- Front sheet of a hollow column that carries a touch screen on an indoor carrier. It is seen by everyone who uses it.
- Datum: the column's front face at the foot, z up from the flange on which it is welded.
- The foot is 116 mm wide. A side strip and a back sheet of the same outline complete a box 46 mm deep.
- The screen leans back 25 degrees, with its centre 507 mm up and 52 mm behind the datum face. Its case is 173 x 111 mm and passes through this sheet; its bezel is 186 x 122 mm and bears on it over a gasket.
- The back sheet has a hatch 220 mm wide behind the screen, so the head must be at least 230 mm wide.
- A hand may push on the screen with 100 N.
- 200 a year, painted after welding.

A narrow foot and a wide head ask for a flared outline, and the screen asks for a lean. Both come from one 1.5 mm DC01 sheet without a press tool: the flare is laser-cut in the flat, and the lean is rolled in one direction only.

The sheet rises straight for 366 mm, rolls back through 25 degrees at a radius of 130 mm, and runs on flat for 193 mm, so the screen lies wholly on flat sheet. The edges widen from 116 to 250 mm through curves of 380 mm radius, which the side strip can follow by rolling. The top corners have a radius of 15 mm.

The window is 174 x 112 mm, 0.5 mm clear of the case all round, and the bezel overlaps it by 5 to 6 mm. As one wall of the closed box the sheet is lightly loaded: the push gives 100 x 507 = 50.7 N m at the foot, about 6 MPa.

The part in build123d (millimetres):

```python
"""Column front."""

from math import cos, radians, sin, tan
from build123d import *

skin = 1.5
column_d = 46
foot_w = 116
head_w = 250
head_r = 15
flare_from, flare_to, flare_r = 230, 383, 380
knee_z, knee_r, lean, head_l = 366, 130, 25, 193
screen_drop = 98
screen_case = (173, 111, 28)


def band(points, t, r, plane=Plane.XY):
    """The section of a sheet t thick along a middle line, bent to the inside radius r at each corner."""
    points = [Vector(p) for p in points]
    ways = [(b - a).normalized() for a, b in zip(points, points[1:])]
    left = [Vector(-w.Y, w.X) for w in ways]
    with BuildSketch(plane) as section:
        with BuildLine():
            for off in (t / 2, -t / 2):
                last = points[0] + left[0] * off
                for p, a, b, m, n in zip(points[1:], ways, ways[1:], left, left[1:]):
                    reach = (r + t / 2) * tan(radians(a.get_angle(b)) / 2)
                    Line(last, start := p - a * reach + m * off)
                    TangentArc(start, last := p + b * reach + n * off, tangent=a)
                Line(last, points[-1] + left[-1] * off)
            for p, n in ((points[0], left[0]), (points[-1], left[-1])):
                Line(p + n * t / 2, p - n * t / 2)
        make_face()
    return section.sketch


def head_plane(depth=0, drop=0):
    """The head's leaning face, depth behind the front and drop below the top; its z points out of the screen."""
    a, r, up = radians(lean), knee_r - depth, head_l - drop
    return Plane((0, knee_r - r * cos(a) + up * sin(a), knee_z + r * sin(a) + up * cos(a)), (1, 0, 0), (0, -cos(a), sin(a)))


def column_layer(depth, t):
    """The column seen from the side: a layer t thick that starts depth behind its front."""
    middle = depth + t / 2
    top = head_plane(middle).origin
    return band([(middle, 0), (middle, knee_z + (knee_r - middle) * tan(radians(lean) / 2)), (top.Y, top.Z)], t, knee_r - depth - t, Plane.YZ)


def flare(inset):
    """One edge of the column seen from the front, inset from the outside."""
    shift = inset * tan(radians(Vector(0, 1).get_angle(Vector((head_w - foot_w) / 2, flare_to - flare_from))) / 2)
    return [(foot_w / 2 - inset, 0), (foot_w / 2 - inset, flare_from + shift), (head_w / 2 - inset, flare_to + shift), (head_w / 2 - inset, 700)]


def column_face(depth):
    """The front or back sheet: rolled to the lean, cut to the flare, round at the top corners."""
    extrude(column_layer(depth, skin), head_w / 2, both=True)
    with BuildSketch(Plane.XZ) as front:
        with BuildLine():
            edge = flare(0)
            FilletPolyline(*edge, radius=flare_r)
            Polyline(edge[-1], (0, edge[-1][1]), (0, 0), edge[0])
        make_face()
        mirror(about=Plane.YZ)
    extrude(front.sketch, head_w, both=True, mode=Mode.INTERSECT)
    with BuildSketch(head_plane()) as tips:
        Rectangle(head_w + 2, 2 * head_r)
        with Locations((0, -2 * head_r)):
            RectangleRounded(head_w, 4 * head_r, head_r, mode=Mode.SUBTRACT)
    extrude(tips.sketch, 2 * column_d, both=True, mode=Mode.SUBTRACT)


def window(size, plane, r):
    with BuildSketch(plane) as opening:
        RectangleRounded(*size, r)
    extrude(opening.sketch, 2 * skin, both=True, mode=Mode.SUBTRACT)


with BuildPart() as front:
    column_face(0)
    window((screen_case[0] + 1, screen_case[1] + 1), head_plane(0, screen_drop), 1)

result = front.part
```
